A small slip ring sits in the 6.6 mm bore of a robot's fixed wrist post, and this part makes its rotor turn with the hand, through about 112° at each reach, while leading five thin wires away. Zero is the top of the hand's boss, a ring from 20 to 32 mm across that takes two M2 screws at (10, ±9) from the axis; the post ends 0.5 mm below, and the rotor's end, 4 mm across with flats 3.2 mm apart, stands from -4.8 to -1.8 mm above the slip ring's body. The hood's roof is 4 mm above the boss, the air around is class 1, and 300 are needed a year.

The torque is tiny; the wires and the low roof set the shape. A rounded triangular plate only 2 mm thick leaves 2 mm under the roof. From it a 6 mm nose reaches 4.5 mm down, the last 4 mm inside the post's bore, with 0.3 mm of air all round and 0.3 mm above the slip ring's body.

A 3.4 mm slot splits the nose into two prongs that straddle the rotor's flats over 2.7 mm. The slot goes right through the plate, so the wires rise through it and then lie in a 1.2 mm deep gutter that leads out between the screws. Both screws are countersunk, so that their heads take no height under the roof.

PEEK insulates and sheds little. The part is milled from flat bar in two set-ups, since a mould would not pay at 300 a year, and then tumbled so that no edge cuts a wire.

The part in CadQuery (millimetres):

```python
"""Wrist driver."""

import math
import cadquery as cq


def both_sides(*points):
    return [(x, side * y) for side in (-1, 1) for x, y in points]


CLEARANCE = {2: 2.4, 3: 3.4, 4: 4.5, 5: 5.5, 6: 6.6}  # ISO 273 medium
FLAT_HEAD = 2.24  # ISO 10642, times the thread
STUB_FLATS = 3.2
DRIVER_T = 2
DRIVER_RIM = 3
DRIVER_NOSE_D = 6
DRIVER_NOSE_L = 4.5
DRIVER_SLOT_L = 8.5
DRIVER_SLOT_W = STUB_FLATS + 0.2
DRIVER_TAIL_R = 4.5
GUTTER_DEPTH = 1.2
WRIST_DRIVER_SCREWS = both_sides((10, 9))
WRIST_DRIVER_TAIL = -2


def loop(wheels):
    """Tangents and arcs, anticlockwise round wheels (x, y, radius)."""
    def touch(wheel, way):
        x, y, radius = wheel
        return (x + radius * math.sin(way), y - radius * math.cos(way))

    pairs = list(zip(wheels, wheels[1:] + wheels[:1]))
    ways = [math.atan2(b[1] - a[1], b[0] - a[0]) + math.asin((a[2] - b[2]) / math.dist(a[:2], b[:2])) for a, b in pairs]
    outline = cq.Workplane("XY").moveTo(*touch(wheels[0], ways[0]))
    for (a, b), way, onward in zip(pairs, ways, ways[1:] + ways[:1]):
        sweep_angle = (onward - way) % math.tau
        outline = outline.lineTo(*touch(b, way)).threePointArc(touch(b, way + sweep_angle / 2), touch(b, onward))
    return outline.close()


def driver_slot():
    """It takes the rotor's flats, and passes the wires."""
    return (
        cq.Workplane("XY", origin=(0, 0, -DRIVER_NOSE_L))
        .slot2D(DRIVER_SLOT_L, DRIVER_SLOT_W)
        .extrude(DRIVER_NOSE_L + DRIVER_T)
    )


def driver_gutter(screws, tail):
    length = max(screws[0][0], tail) + DRIVER_TAIL_R + DRIVER_SLOT_W
    return (
        cq.Workplane("XY", origin=(length / 2, 0, DRIVER_T - GUTTER_DEPTH))
        .slot2D(length, DRIVER_SLOT_W)
        .extrude(GUTTER_DEPTH)
    )


screws = WRIST_DRIVER_SCREWS
tail = WRIST_DRIVER_TAIL

heads = [(x, y, DRIVER_RIM) for x, y in screws]
nose = cq.Workplane("XY").circle(DRIVER_NOSE_D / 2).extrude(-DRIVER_NOSE_L)
driver = (
    loop([(tail, 0, DRIVER_TAIL_R), *heads])
    .extrude(DRIVER_T)
    .union(nose)
    .cut(driver_slot())
    .cut(driver_gutter(screws, tail))
    .copyWorkplane(cq.Workplane("XY", origin=(0, 0, DRIVER_T)))
    .pushPoints(screws)
    .cskHole(CLEARANCE[2], FLAT_HEAD * 2, 90)
)

result = driver
```
